On the chest of a toy robot sits an ornament that looks like a valve's handwheel. It drives nothing and does not turn.

- Mount: a hexagonal socket, 4.55 mm across flats, in the chest's upright face. A hook can catch 4.7 mm deep. The socket's mouth is the datum.
- Size: at least 14 mm across, to be read as a wheel from a metre away.
- Room: the drumming hands swing past. Stay within 17.5 mm of the shoulder's axis, which runs across the robot 6.4 mm behind the datum and 2.2 mm below it.
- Handling: a child pulls it out by the ring, with up to 21 N, to use the socket for another model.
- Number: 100,000 a year.

The ring is 17.2 mm across and 3 mm thick, and its back stands about 3 mm off the chest, so that fingertips can hook behind it. Its top edge is then about 16 mm from the shoulder's axis, inside the hands' path.

Three round spokes of 3 mm rise from the hub to the ring. A straight pull of 21 N puts 7 N on each. Over 2.5 mm of free length, held at both ends, that is 8.75 N mm, or 3.3 MPa. But a finger hooked behind the ring at one spoke can put nearly the whole 21 N on that spoke. If the ring hardly holds the spoke's outer end, the pull acts at the ring's middle, 4 mm from the collar: up to 84 N mm, or 32 MPa. ABS yields near 40, so this is the weak place. Spokes of 1.5 mm would bear the straight pull, but the one-sided pull would put 254 MPa on them, over six times the yield, and they would give way.

The ring is as thick as the spokes, so that it takes in their ends. Its middle stands 4.6 mm off the chest, which keeps 3 mm behind it for the fingertips. One spoke points to the robot's right, opposite the hook, so that none closes the hook's window. A one-sided pull should also be tried on samples.

The peg is a hexagon of 4.5 mm with a slit, a springy tongue and a 0.3 mm hook. It keeps the wheel from turning and lets it out again.

The piece is injection moulded. The parting lies in the middle of the ring and dips along the spokes. A window through the hub forms the hook's back and nicks the hub's far side.

The part in build123d (millimetres):

```python
"""Handwheel. z = 0 is the socket's mouth; z points forward out of the chest, y up and x to the robot's left."""

from functools import cache
from math import radians, tan
from build123d import *

def lean(height, angle=1):
    """What a drafted wall loses over its height."""
    return height * tan(radians(angle))


UP = (Align.CENTER, Align.CENTER, Align.MIN)
RIB_DRAFT = 0.8
PEG, PEG_LENGTH, FIT = 4.5, 6, 0.05  # a fixed peg is round or hexagonal and slides into its socket
SOCKET = PEG + FIT
SLIT = (-0.1, 0.9)  # from and to, off the peg's axis
CATCH = 1.3
HOOK = 0.3
HOOK_LAND = 0.1
HOOK_WIDTH = 1.4
HOOK_TIP = 4.2
HOOK_WINDOW = (1.6, 2.15, 3.7)  # over a hook that is moulded on end: its width, and from and to off the peg's axis
BORE_LENGTH = PEG_LENGTH - CATCH
RUN = 0.2  # the ring's section is deeper than wide by this much
LEAD_IN = 0.3
RING_RADIUS, RING, RING_AT = 7.1, 3, 4.6  # leaves 3 behind the ring for fingertips
WHEEL_COLLAR, WHEEL_COLLAR_HEIGHT, WHEEL_HUB, WHEEL_HUB_HEIGHT = 6.2, 2.4, 5, 3.1
SPOKE, SPOKES, SPOKE_ROOT = 3, 3, (1.5, 1.6)  # one spoke alone bears a one-sided pull
WHEEL_HOOK = -90  # its tongue is on the robot's left


def circle(across):
    with BuildSketch() as sketch:
        Circle(across / 2)
    return sketch.sketch


def hexagon(flats, rotation=0):
    with BuildSketch() as sketch:
        RegularPolygon(flats / 2, 6, major_radius=False, rotation=rotation)
    return sketch.sketch


def hook_ring(bore):
    """The profile of a hook, all round a peg that hangs from z = 0; its back meets the socket's end at that depth."""
    radius = SOCKET / 2
    with BuildPart() as part:
        with BuildSketch(Plane.XZ.shift_origin((0, 0, -bore))):
            Polygon((0, HOOK), (0, -CATCH), (HOOK_TIP / 2, -CATCH), (radius + HOOK, -HOOK - HOOK_LAND), (radius + HOOK, -HOOK), (radius - HOOK, HOOK), align=None)
        revolve(axis=Axis.Z)
    return part.part


def hook(bore):
    """The hook on the +y side of that peg."""
    with BuildPart() as part:
        add(hook_ring(bore))
        Box(HOOK_WIDTH, PEG, 2 * PEG_LENGTH, align=(Align.CENTER, Align.MIN, Align.MAX), mode=Mode.INTERSECT)
    return part.part


def hook_window(height, bore=BORE_LENGTH):
    """The cutter for the window through which the mould forms the hook's back, up to that height: it leaves no undercut."""
    width, inner, outer = HOOK_WINDOW
    with BuildPart() as part:
        with BuildSketch(Plane.XY.offset(-bore - HOOK)):
            with Locations((0, (inner + outer) / 2)):
                Rectangle(width, outer - inner)
        extrude(amount=bore + HOOK + height, taper=-RIB_DRAFT)
        add(hook_ring(bore), mode=Mode.SUBTRACT)
    return part.part


def plain_peg(shape, bore):
    """A drafted peg with a tapered tip; it hangs from z = 0."""
    rows = ((0, PEG + 2 * lean(bore, RIB_DRAFT)), (bore, PEG), (bore + CATCH, PEG - 2 * LEAD_IN))
    with BuildPart() as part:
        loft([Pos(Z=-depth) * shape(across) for depth, across in rows], ruled=True)
    return part.part


def kit_peg(shape=circle, bore=BORE_LENGTH):
    """The kit's fixed peg, hanging from z = 0: one half is rigid, and the tongue on its +y side carries the hook."""
    length, (near, far) = bore + CATCH, SLIT
    spread = lean(length, RIB_DRAFT)
    with BuildPart() as part:
        add(plain_peg(shape, bore))
        add(hook(bore))
        with BuildSketch(Plane.YZ) as slit:
            Polygon((near, 0), (near - spread, -length), (far + spread, -length), (far, 0), align=None)
            fillet(slit.vertices().group_by(Axis.Y)[-1], (far - near) / 3)
        extrude(amount=PEG, both=True, mode=Mode.SUBTRACT)
    return part.part


@cache
def make_handwheel():
    with BuildPart() as part:
        Cylinder(WHEEL_COLLAR / 2, WHEEL_COLLAR_HEIGHT, align=UP)
        Cylinder(WHEEL_HUB / 2, WHEEL_HUB_HEIGHT, align=UP)
        fillet(part.edges().sort_by(Axis.Z)[-1], LEAD_IN)
        with BuildSketch(Plane.XZ):
            with Locations((RING_RADIUS, RING_AT)):
                SlotOverall(RING + RUN, RING, rotation=90)
        revolve(axis=Axis.Z)
        root, tip = Vector(SPOKE_ROOT[0], 0, SPOKE_ROOT[1]), Vector(RING_RADIUS, 0, RING_AT)
        with PolarLocations(0, SPOKES, 180):  # one spoke lies opposite the hook, so that none closes its window
            with Locations(Plane(root, x_dir=(0, 1, 0), z_dir=tip - root)):
                Cylinder(SPOKE / 2, (tip - root).length, align=UP)
        add(kit_peg(hexagon), rotation=(0, 0, WHEEL_HOOK))
        add(hook_window(WHEEL_HUB_HEIGHT), rotation=(0, 0, WHEEL_HOOK), mode=Mode.SUBTRACT)  # it nicks the hub's far side
    return part.part


result = make_handwheel()
```
